Needed at 600 a year: a nut that clamps the inner rings of a pair of screw bearings, through a 19 mm spacer, and keeps them tight under 2 kN of thrust reversing at each stroke. It goes on a 12 mm journal that continues 6 mm past the spacer, and must first pass over a plain 11 mm shaft in front of it. The nut turns with the screw at 3,000 rpm inside a 27 mm bore, and can be reached only from the shaft's end.

The 11 mm shaft decides the thread. M12 x 1 has a core of 10.9 mm and would not pass; M12 x 0.75 has 11.2 mm and does. Over the 6 mm available that gives about seven full turns, after the chamfers.

- **Outside:** 22 mm, which leaves 2.5 mm all round in the 27 mm bore for a socket.
- **Drive:** four holes, 2.5 mm across and 3.5 deep, on a 17 mm circle. A pin socket reaches them along the shaft, where a spanner on flats has no room.
- **Bearing face:** cut in the same holding as the thread, so it runs square and does not tilt the rings.

It is turned from C45 bar, the key holes are drilled in a jig, and the piece is blackened. Thread lock holds it against the reversing load.

The part in build123d (millimetres):

```python
"""Locknut."""

from build123d import *

SMALL_LEAD_IN = 0.3
THREAD_SINK = 0.2
FIXED_BORE = 12
LOCKNUT_D = 22
LOCKNUT_T = 6
KEY_HOLE_D, KEY_HOLE_DEPTH, KEY_PCD, KEY_HOLES = 2.5, 3.5, 17, 4  # for a pin socket
HANG = (Align.CENTER, Align.CENTER, Align.MAX)
STAND = (Align.CENTER, Align.CENTER, Align.MIN)


def bore(d, depth, lead_in=0.0):
    """A flat-bottomed hole, down from each current location."""
    Cylinder(d / 2, depth, align=HANG, mode=Mode.SUBTRACT)
    if lead_in:
        Cone(d / 2, d / 2 + lead_in, lead_in, align=HANG, mode=Mode.SUBTRACT)


with BuildPart() as nut:
    Cylinder(LOCKNUT_D / 2, LOCKNUT_T, align=STAND)
    chamfer(nut.edges().filter_by(GeomType.CIRCLE), SMALL_LEAD_IN)
    with Locations((0, 0, LOCKNUT_T)):
        bore(FIXED_BORE, LOCKNUT_T, THREAD_SINK)
    with PolarLocations(KEY_PCD / 2, KEY_HOLES):
        Cylinder(KEY_HOLE_D / 2, KEY_HOLE_DEPTH, align=STAND, mode=Mode.SUBTRACT)

result = nut.part
```
